Job: the screw of a folding corkscrew. It enters corks 38 to 49 mm long and pulls them.

Datum: the pivot of its shank, with distances along the screw's axis. The shank ends at 8 mm and has a socket for you on the axis, 2.9 mm in diameter, with its floor at 3.5 mm. The joint is permanent. Folded, the screw lies in a channel with room 9 mm wide from 14 to 72 mm from the datum.

Loads: 450 N along the axis for a tight cork, 600 N without lasting set, and 25 N across the point at a crooked start. It must start easily, turn clockwise and not tear the cork. It touches wine and must be safe for food. We need 300,000 a year.

The socket sets the wire at 2.8 mm, with 0.05 mm all round for braze. I use 420 stainless: coiled soft, pointed by grinding, then nickel-brazed into the shank in the same heat that hardens it to 50 HRC. A food-grade PTFE coat eases it into the cork.

The right-handed coil is 8.2 mm across, inside the 9 mm channel. Its open core of 2.6 mm leaves cork standing in the middle to pull on. Five and a third turns at 9.2 mm pitch start at 19 mm and end at 68 mm.

The last 0.45 turn tapers to 0.3 mm along the helix itself, so every coil follows the point's track.

At the shank's mouth, 25 N on the point gives 25 × 60 / 2.16 = 700 MPa, half of yield. The pull is harder on it: the inside of the coil should yield near 675 N, so the 600 N case needs a test.

CAD program (CadQuery, mm):

```python
"""Worm."""

import cadquery as cq

WIRE_D = 2.8
COIL_R = 2.7
PITCH = 9.2
POINT_TURNS = 0.45
STEM_END, RUN_IN, RUN_IN_R, COIL_START, TURNS, POINT_D = 12.5, 4.3, 3.5, 19, 16 / 3, 0.3
SHANK_L = 8
SOCKET_L = 4.5


def worm_line():
    """The wire's centre line: the corners of stem and run-in, the coil, and the point."""
    helix = (
        cq.Wire.makeHelix(PITCH, TURNS * PITCH, COIL_R, center=cq.Vector(0, 0, COIL_START))
        .rotate(cq.Vector(0, 0, 0), cq.Vector(0, 0, 1), -360 * TURNS)
        .Edges()[0]
    )
    start, taper, end = (helix.paramAt(d) for d in (0, 1 - POINT_TURNS / TURNS, 1))
    coil_start = helix.startPoint()
    corners = [
        cq.Vector(0, 0, SHANK_L - SOCKET_L),
        cq.Vector(0, 0, STEM_END),
        coil_start - helix.tangentAt(0) * RUN_IN,
        coil_start,
    ]
    return corners, helix.trim(start, taper), helix.trim(taper, end)


def point_radius(share):
    return (WIRE_D - share * (WIRE_D - POINT_D)) / 2


corners, coil, point = worm_line()
stem = cq.Wire.makePolygon(corners).fillet(RUN_IN_R)

worm = cq.Workplane("XY", origin=corners[0].toTuple()).circle(WIRE_D / 2).sweep(stem)
worm = worm.union(
    cq.Workplane(cq.Plane(origin=coil.startPoint(), normal=coil.tangentAt(0)))
    .circle(WIRE_D / 2)
    .sweep(coil, isFrenet=True)
)

# the needle point tapers along the coil's own track
sections = [
    cq.Wire.makeCircle(point_radius(share), cq.Vector(0, 0, 0), cq.Vector(0, 0, 1)).moved(
        point.locationAt(share)
    )
    for share in (i / 8 for i in range(9))
]
worm = worm.union(cq.Workplane(obj=cq.Solid.makeLoft(sections)))

result = worm
```
